This shelf divides a chiller cabinet into two storeys. Datum: centreline, cabinet rear, shelf's top face; x right seen from the rear, y forward, in mm.

- End frames: inside faces at x ±189, y 3 and 561; side holes 16 down at y 22 and 543. A post at the left has one at y 107.
- Pump, 10 kg: M6 at x −115 and 41, y 395 and 495.
- Switchgear, 3 kg: 4 mm rivets at x 18 and 150, y 190 and 348.
- Reservoir, 3 kg: x 112 to 176, from y 425 forward; a 9 × 1.5 strap passes under it at y 510, 58 across.
- Pipe bracket below: 4 mm rivets at (−4, 180), (−15, 191).
- Three 24 mm hoses, bent at R70, rise behind y 150.
- 10 mm drain hose at (170, 405); cable grommets for 20 mm holes at (80, 510), (70, 420).
- Cables tied along both faces, on push-in mounts for 4.8 mm holes: below at (92, 448), (100, 315), (112, 190), (176, 335), (−15, 280), (−155, 265), (−95, 242), (0, 242); on top at (92, 465), (62, 470), (−145, 200), (−145, 335), (−145, 470).
- 20 kg in all, at 3 g over thresholds; occasional spills.
- 1,500 yearly.

Spills and no need for looks point to galvanised sheet, left unpainted: 2 mm DX51D, turret punched and bent, with 25 mm flanges down at the sides, at the front and along the hoses' opening.

The hoses need room to bend, so the rear is cut away 320 mm wide, back from y 154. Two arms 29 mm wide run on to the rear frame, and they set the strength. An arm with its flange is a 29 × 25 × 2 mm angle with a section modulus near 330 mm³. If half of the 20 kg hung in the middle of the 521 mm between rivets, the stress would be 98 × 521 / 4 / 330 = 39 MPa, or about 117 MPa at 3 g. Mild sheet yields near 200.

The strap drops through two 3 × 12 mm slots, just outside the reservoir's 58 mm waist. Pump bolts get 6.6 mm holes and the drain hose an 11 mm one. Small 4.8 mm holes take push-in mounts for cable ties on both faces.

The part in OpenSCAD (millimetres):

```openscad
// Shelf. The origin is on the floor, on the centreline at the cabinet's rear; the shelf's top face is at z = 401.

$fn = 96;

BOTH = [1, -1];
DEPTH = 563;
SKIN = 1.2;  // sheet of the covers
FRAME = 1.5; // sheet of the frames
PLATE = 2;   // sheet of this shelf, bent at a radius of its thickness
FRAME_HALF = 190.5;
INNER = FRAME_HALF - FRAME;
SHELF_Z = 401;
SHELF_FLANGE = 25;
SHELF_NOTCH = 155;
SHELF_ARM = 160;
CLIP = 1.2;
SWITCHGEAR_X = 84;
HOOD_Y = [160, 378];
HOOD_HALF = 44;
SHELF_GROMMET = 20;
TIE_HOLE = 4.8;
COIL_HALF = 149;
LINE = 7.94;
SOCKET = 8;
NIPPLE = 40;
LOOP_X = COIL_HALF + SKIN + CLIP + LINE / 2;
BYPASS_Y = 365;  // where the hot gas line turns across the compressor
HANGER_AT = 60;  // its hanger, from the valve's end
HANGER_SPAN = [-20, 10];
WATER_Y = 86;
GAS_Y = 128;
EVAPORATOR_Y = (WATER_Y + GAS_Y) / 2;
EVAPORATOR_MOUTH = -110;
JOINT = NIPPLE - 2 * SOCKET;  // bare tube between two sockets: room for a wet rag, a cutter or a clip
TEE_L = 30;
TEE_X = EVAPORATOR_MOUTH + JOINT + TEE_L / 2;
PUMP_X = -37;
CRADLE_Y = 445;
CRADLE_HOLES = [156, 100];
TANK_X = 144;
TANK_HALF = 32;
STRAP_Y = 510;
WAIST = 3;
SPOUT_AT = [170, 405];
THIN_HOSE = 10;
RIVET_HOLE = 4.1;

CRADLE_BOLTS = [for (a = BOTH, b = BOTH) [PUMP_X + a * CRADLE_HOLES[0] / 2, CRADLE_Y + b * CRADLE_HOLES[1] / 2]];
DECK_RIVETS = [for (s = BOTH, y = [HOOD_Y[0] + 30, HOOD_Y[1] - 30]) [SWITCHGEAR_X + s * (HOOD_HALF + 22), y]];
HANGER_HOLES = [for (s = BOTH) [HANGER_AT + 24, (HANGER_SPAN[0] + HANGER_SPAN[1]) / 2 + s * 8]];  // along and across the hot gas line
SHELF_HOLES = [[80, 510], [70, 420]];
TIE_MOUNTS = [
    [92, 448], [100, 315], [112, 190],        // trunk
    [176, 335],                               // high
    [-15, 280], [-155, 265],                  // low
    [-95, 242], [0, 242],                     // cord
    [92, 465],                                // branch
    [62, 470],                                // earth
    [-145, 200], [-145, 335], [-145, 470]     // probes
];

edge = SHELF_Z - SHELF_FLANGE;
eps = 0.1;

// A box between two values on each axis.
module block(x, y, z) {
    translate([x[0], y[0], z[0]])
        cube([x[1] - x[0], y[1] - y[0], z[1] - z[0]]);
}

// A cutter through the whole height of the shelf.
module notch(x, y) {
    block(x, y, [edge - eps, SHELF_Z + eps]);
}

// Holes down through the top sheet.
module holes(places, d) {
    for (p = places)
        translate([p[0], p[1], SHELF_Z - PLATE - 1])
            cylinder(d = d, h = PLATE + 2);
}

// A hole through a side flange.
module flange_hole(s, y) {
    translate([s * (INNER - PLATE / 2), y, SHELF_Z - 16])
        rotate([0, 90, 0])
            cylinder(d = RIVET_HOLE, h = PLATE + 2, center = true);
}

// A block with two round upper corners.
module arch(a, b, low, top, r) {
    hull() {
        translate([a, low]) square([b - a, 1]);
        for (x = [a + r, b - r])
            translate([x, top - r]) circle(r);
    }
}

// Section of a sheet with a flange folded down at each end.
module channel(a, b) {
    difference() {
        arch(a, b, edge, SHELF_Z, 2 * PLATE);
        arch(a + PLATE, b - PLATE, edge - eps, SHELF_Z - PLATE, PLATE);
    }
}

difference() {
    union() {
        // top with the side flanges
        difference() {
            translate([0, DEPTH - 11, 0])
                rotate([90, 0, 0])
                    linear_extrude(DEPTH - 11 - 8)
                        channel(-INNER, INNER);
            notch([-SHELF_ARM, SHELF_ARM], [0, SHELF_NOTCH + 8]);  // the hoses rise through this bay
        }
        // top with the end flanges
        translate([8 - SHELF_ARM, 0, 0])
            rotate([90, 0, 90])
                linear_extrude(2 * (SHELF_ARM - 8))
                    channel(SHELF_NOTCH - PLATE / 2, DEPTH - 5 + PLATE / 2);
    }

    // slots for the tank's strap
    for (x = [TANK_X - TANK_HALF, TANK_X + TANK_HALF - WAIST])
        notch([x, x + WAIST], [STRAP_Y - 6, STRAP_Y + 6]);

    holes(TIE_MOUNTS, TIE_HOLE);
    holes(CRADLE_BOLTS, 6.6);

    for (s = BOTH, y = [DEPTH - 20, 22])
        flange_hole(s, y);
    flange_hole(-1, EVAPORATOR_Y);
    holes(DECK_RIVETS, RIVET_HOLE);
    translate([TEE_X, GAS_Y, 0])
        rotate(atan2(BYPASS_Y - GAS_Y, LOOP_X - TEE_X))
            holes(HANGER_HOLES, RIVET_HOLE);

    holes([SPOUT_AT], THIN_HOSE + 1);
    holes(SHELF_HOLES, SHELF_GROMMET);
}
```
